Background: in a small servo, the motor's pinion drives this wheel, which passes the torque to a brass pinion on the same axis. It is the fastest mesh, and the one people hear.

Requirements, with heights from the wheel's lowest face:

- Reduce 5 : 1 from a 10-tooth brass pinion, module 0.3, 20 degrees, profile shift +0.4, at 9 mm centres. The pinion spans 0.05 to 1.65.
- Up to 14,400 rpm and 3.8 mN m at the motor.
- Carry the brass pinion by its plain round spigot, 3.04 mm across and 1.4 long.
- The brass pinion turns on a fixed 2 mm pin, which centres the wheel too. Under the wheel, a fixed floor has a round recess, 5.6 mm across at its bottom, which lies at -0.05; the floor around it lies at 0.15.
- Another gear turns above, at 1.9.
- A 5.7 mm shaft stands 10.8 mm from the axis.
- Greased, sealed gearbox.
- 50,000 wheels a year.

Noise at 14,400 rpm points to plastic against the metal pinion, and the load allows it: 3.8 mN m at a 1.5 mm radius is 2.5 N. On teeth 1 mm wide that is about 28 MPa at the root, with a form factor of 0.3. Acetal carries that and runs well in grease. It is injection moulded, with all teeth in one mould half so that a mismatch of the halves can't step them.

The wheel has 50 teeth with a shift of -0.4, which keeps the centres at 9 mm. Its tip diameter of 15.36 passes the neighbouring shaft with 0.27 mm to spare.

A 5.4 mm hub reaches 0.4 mm below the toothed disc. It turns in the recess and holds the disc at least 0.2 mm off the floor. The bore is 2.96 mm, 0.08 tight on the spigot, with a countersink at the top where the spigot enters.

CAD program (CadQuery, mm):

```python
"""First wheel."""

import math
import cadquery as cq


class Gear:
    def __init__(self, module, teeth, shift, backlash, angle=20):
        self.module = module
        self.teeth = teeth
        self.shift = shift
        self.backlash = backlash  # taken off each tooth
        self.angle = angle

    @property
    def tip_d(self):
        return self.module * (self.teeth + 2 + 2 * self.shift)

    @property
    def root_d(self):
        return self.module * (self.teeth - 2.5 + 2 * self.shift)


FIRST_WHEEL = Gear(0.3, 50, -0.4, 0.03)
PLASTIC_PRESS = 0.08
FIRST_SPIGOT_D, FIRST_SPIGOT_H, FIRST_WHEEL_H, FIRST_HUB_D = 3.04, 1.4, 1, 5.4


def polar(r, degrees):
    return r * math.cos(math.radians(degrees)), r * math.sin(math.radians(degrees))


def gear_outline(gear, z=0):
    """Involute teeth, the first one on +x."""
    pitch_r, angle = gear.module * gear.teeth / 2, math.radians(gear.angle)
    base_r, root_r, tip_r = pitch_r * math.cos(angle), gear.root_d / 2, gear.tip_d / 2
    thickness = gear.module * (math.pi / 2 + 2 * gear.shift * math.tan(angle)) - gear.backlash

    def half_tooth(r):
        at = math.acos(min(base_r / r, 1))
        return math.degrees(thickness / (2 * pitch_r) + math.tan(angle) - angle - math.tan(at) + at)

    foot_r, pitch = max(base_r, root_r), 360 / gear.teeth
    middle_r = 0.55 * foot_r + 0.45 * tip_r
    foot, middle, tip = half_tooth(foot_r), half_tooth(middle_r), half_tooth(tip_r)

    outline = cq.Workplane("XY", origin=(0, 0, z)).moveTo(*polar(root_r, -foot))
    for k in range(gear.teeth):
        at = k * pitch
        if foot_r > root_r:
            outline = outline.lineTo(*polar(foot_r, at - foot))
        outline = (
            outline.threePointArc(polar(middle_r, at - middle), polar(tip_r, at - tip))
            .threePointArc(polar(tip_r, at), polar(tip_r, at + tip))
            .threePointArc(polar(middle_r, at + middle), polar(foot_r, at + foot))
        )
        if foot_r > root_r:
            outline = outline.lineTo(*polar(root_r, at + foot))
        outline = outline.threePointArc(polar(root_r, at + pitch / 2), polar(root_r, at + pitch - foot))
    return outline.close()


hub = cq.Workplane("XY").circle(FIRST_HUB_D / 2).extrude(FIRST_SPIGOT_H)

result = (
    gear_outline(FIRST_WHEEL, FIRST_SPIGOT_H - FIRST_WHEEL_H)
    .extrude(FIRST_WHEEL_H)
    .union(hub)
    .faces(">Z")
    .workplane(origin=(0, 0, FIRST_SPIGOT_H))
    .cskHole(FIRST_SPIGOT_D - PLASTIC_PRESS, FIRST_SPIGOT_D + 0.2, 90)
)
```
